- Joins the right end of a tilt shaft to a bracket arm outdoors.
- Datum: the shaft's 25 mm shoulder, measured outward.
- Shaft end: 19.98 mm diameter, 25 long, with a round-ended key 6 wide and 14 long standing 1.5 mm proud.
- A hollow screw in the shaft's end, head 23 × 5 mm, must clamp the hub against the shoulder.
- A shim of 35 mm outside diameter lies between hub and bearing at the datum.
- A 40 mm lip seal runs 4 mm from the datum.
- The arm's inner face is at 32 mm, with a 40.05 mm recess to 37 mm. It takes four M4 screws on 26 × 15 mm, with bonded sealing washers under their heads, and two 4 mm dowels 30 mm apart, standing 4 mm out. Dowels and key lie on one line, parallel to the 15 mm spacing.
- Rain must not pass the arm joint into the shaft's bore.
- Torque: 22 N m, half the drive's peak. 200 a year.

One 40 mm cylinder, 37 mm long, does for both seal and arm: the lip runs on its inner end, and its outer end fills the recess. Since a seal rubs on it and rain reaches it, it is turned from 303 stainless.

The 20 mm bore ends at 27 mm, 2 mm beyond the shaft. The screw's head therefore pulls the hub onto the shoulder and does not bottom on the shaft. A 23.4 mm counterbore takes the head.

At 22 N m the key pushes with about 2,100 N on 16 mm² of keyway, some 130 MPa, which 303 carries.

An O-ring groove 2.5 mm from the outer end seals inside the arm's recess. The arm's screws lie inside that ring, so their bonded washers must keep the rain out of their holes. The groove is 1.15 mm deep, which leaves 1.8 mm of metal outside the M4 threads. The dowel holes are a press fit, so the dowels stay with the hub when the arm comes off.

The model, in CadQuery:

```python
"""Tilt hub. Keyed on the shaft's right end and clamped on its shoulder; takes the right arm, where an O-ring keeps rain out of the shaft's bore.

The shim between it and the right bearing is chosen with the housings of the shaft's bearings screwed down, so that the shaft has no more than 0.05 of end play and no preload."""

from math import radians, tan
import cadquery as cq

PITCH = {3: 0.5, 4: 0.7, 5: 0.8, 8: 1.25, 9.525: 1.588}
RUN_OUT = 3
SEAL_GROOVE = (2.0, 1.15)
LEAD_IN = 0.5
PRESS = 0.02
KEY_PLAY = 0.3
HUB_KEY, HUB_KEY_SINK = (6, 4, 14), 2.5  # DIN 6885-3 A, low enough for the right bearing to pass over it
UPRIGHT_X = 100
UPRIGHT_T = 16
DOWEL_D = 4
DOWEL_L = 12
CARRIER_RECESS = 1
CARRIER_X = UPRIGHT_X + UPRIGHT_T - CARRIER_RECESS
SHAFT_D = 25
SHAFT_HEAD_D = 40
SHAFT_END_D = 20
SHAFT_END = 141
TILT_SHIM = (SHAFT_D, 35, 1)  # DIN 988
TILT_HUB_X = CARRIER_X + TILT_SHIM[2]
END_SCREW_HEAD = (23, 5)
ARM_X = 148
ARM_HOLES = (26, 15)
HUB_RECESS = 5  # the right arm's, with room for an O-ring
ARM_DOWEL_PCD, ARM_DOWEL_IN = 30, 4


def drill(d, depth):
    """A drilled hole's shape, down from the origin and ending in the drill's cone."""
    return (
        cq.Workplane("XZ")
        .polyline([(0, 0), (d / 2, 0), (d / 2, -depth), (0, -depth - d / 2 * tan(radians(31)))])
        .close()
        .revolve(360, (0, 0), (0, 1))
    )


def ring_groove(r, z, size):
    """An O-ring's groove at z in a turned profile that rises along the radius r."""
    width, depth = size
    return [(r, z - width / 2), (r - depth, z - width / 2), (r - depth, z + width / 2), (r, z + width / 2)]


TILT_HUB_L = ARM_X + HUB_RECESS - TILT_HUB_X
TILT_HUB_RING_Z = TILT_HUB_L - HUB_RECESS / 2
END_SCREW_SEAT = SHAFT_END + 2 - TILT_HUB_X
HUB_KEYWAY_TO = SHAFT_END_D / 2 - HUB_KEY_SINK + HUB_KEY[1] + KEY_PLAY
HUB_SCREWS = [(sx * ARM_HOLES[1] / 2, sy * ARM_HOLES[0] / 2) for sx in (-1, 1) for sy in (-1, 1)]
ARM_DOWELS = [(ARM_DOWEL_PCD / 2, 0), (-ARM_DOWEL_PCD / 2, 0)]

bore_r = SHAFT_END_D / 2
outer_r = SHAFT_HEAD_D / 2
head_r = (END_SCREW_HEAD[0] + 0.4) / 2

# (radius, z) round the turned profile
TILT_HUB = [
    (bore_r, LEAD_IN),
    (bore_r + LEAD_IN, 0),
    (outer_r - 0.8, 0),
    (outer_r, 0.8),
    *ring_groove(outer_r, TILT_HUB_RING_Z, SEAL_GROOVE),
    (outer_r, TILT_HUB_L - LEAD_IN),
    (outer_r - LEAD_IN, TILT_HUB_L),
    (head_r, TILT_HUB_L),
    (head_r, END_SCREW_SEAT),
    (bore_r, END_SCREW_SEAT),
]

hub = cq.Workplane("XZ").polyline(TILT_HUB).close().revolve(360, (0, 0), (0, 1))
hub = hub.cut(cq.Workplane("XY").box(HUB_KEYWAY_TO, HUB_KEY[0], TILT_HUB_L, centered=(False, True, False)))

# Tapped to depth, and drilled some pitches deeper
thread = cq.Workplane("XY").circle(4 / 2).extrude(-12)
thread = thread.union(drill(4 - PITCH[4], 12 + RUN_OUT * PITCH[4]))
for x, y in HUB_SCREWS:
    hub = hub.cut(thread.translate((x, y, TILT_HUB_L)))

dowel_hole = drill(DOWEL_D - PRESS, DOWEL_L - ARM_DOWEL_IN + 0.6)
for x, y in ARM_DOWELS:
    hub = hub.cut(dowel_hole.translate((x, y, TILT_HUB_L)))

result = hub
```
